A cable chain feeds the moving handler of a microplate lift, and its fixed end has to be held out beside the lift's column. The datum is the midpoint between two M4 threads, 30 mm apart vertically, in the column's flat front face, 10 mm from that face's left edge; the chain's end link, 18 mm wide and 30 mm high, is centred 56 mm to the left at the same height, faces forward, and has two 3.4 mm holes 14 mm apart vertically. The lift arm travels past 8 mm behind the plane of the column's face, so nothing may reach that far back; allow 10 N in any direction for the chain's weight and drag, in dry room air, for 100 machines a year.

Column face and chain link are parallel, so a flat plate joins them without a bend. It is laser-cut from 3 mm steel DC01, 75 x 46 mm with 3 mm corners, then tumbled and zinc plated.

Two 4.5 mm holes take the column's M4 screws. Its height leaves 8 mm from their centres to the upper and lower edges. The chain's two M3 threads are tapped in the plate itself: 3 mm gives six turns, and no nuts are needed on the back, where the arm passes.

The chain hangs 46 mm beyond the column's edge and 56 mm from its screws, which alone hold the plate against a forward pull. A pull of 10 N that way, the plate's weak direction, gives 10 x 56 / 55.5 mm³ = 10 MPa across the two screw holes and bends it by 10 x 56³ / (3 x 210,000 x 103.5) = 0.027 mm. A push back bears on the column's edge and gives less. The plate ends flush with the column on the right and with the link on the left.

The model, in CadQuery:

```python
"""Chain bracket, drawn lying on its back: x is to the right, y up and z forward. The brief's datum is at (283, 0, 0)."""

import cadquery as cq

CLEAR = {2: 2.4, 2.5: 2.9, 3: 3.4, 4: 4.5, 5: 5.5, 6: 6.6}
PAN_TOP = 126
CHASSIS_T = 12
DECK = PAN_TOP + CHASSIS_T
COLUMN = (283, 55)
COLUMN_SIZE = (20, 100, 627)
COLUMN_FACE = COLUMN[0] - COLUMN_SIZE[0] / 2
COLUMN_TOP = DECK + COLUMN_SIZE[2]
RAIL_SEAT = (1, 15.5)
RAIL_X = COLUMN_FACE + RAIL_SEAT[0]
RAIL = dict(w=15, h=15, length=600, pitch=60, screw=4, seat=9.7, block=(61, 34, 28), holes=(26, 26), depth=5)  # profile rail, size 15
LIFT_RANGE = (-12, 470)
BUMPER_H = 3
ARM_Z = DECK + BUMPER_H - LIFT_RANGE[0]
ARM_T = 10
ARM_TOP = ARM_Z + ARM_T
UPRIGHT = (10, 40, COLUMN_TOP - BUMPER_H - LIFT_RANGE[1] - ARM_TOP)
UPRIGHT_X = RAIL_X - RAIL["block"][2] - UPRIGHT[0] / 2
CHAIN_END = (18, 18, 30)
CHAIN_PITCH = 14
CHAIN_X, CHAIN_T, CHAIN_BRACKET_Z = UPRIGHT_X - (UPRIGHT[0] + CHAIN_END[0]) / 2, 3, (-15, 15)

left, right = CHAIN_X - CHAIN_END[0] / 2, COLUMN_FACE + COLUMN_SIZE[0]
bracket = (
    cq.Workplane("XY")
    .center((left + right) / 2, 0)
    .rect(right - left, 46)
    .extrude(CHAIN_T)
    .edges("|Z")
    .fillet(3)
    .faces(">Z")
    .workplane(origin=(0, 0, 0))
    .pushPoints([(COLUMN[0], z) for z in CHAIN_BRACKET_Z])
    .hole(CLEAR[4])
    .faces(">Z")
    .workplane(origin=(0, 0, 0))
    .pushPoints([(CHAIN_X, side * CHAIN_PITCH / 2) for side in (-1, 1)])
    .hole(3)
)

result = bracket
```
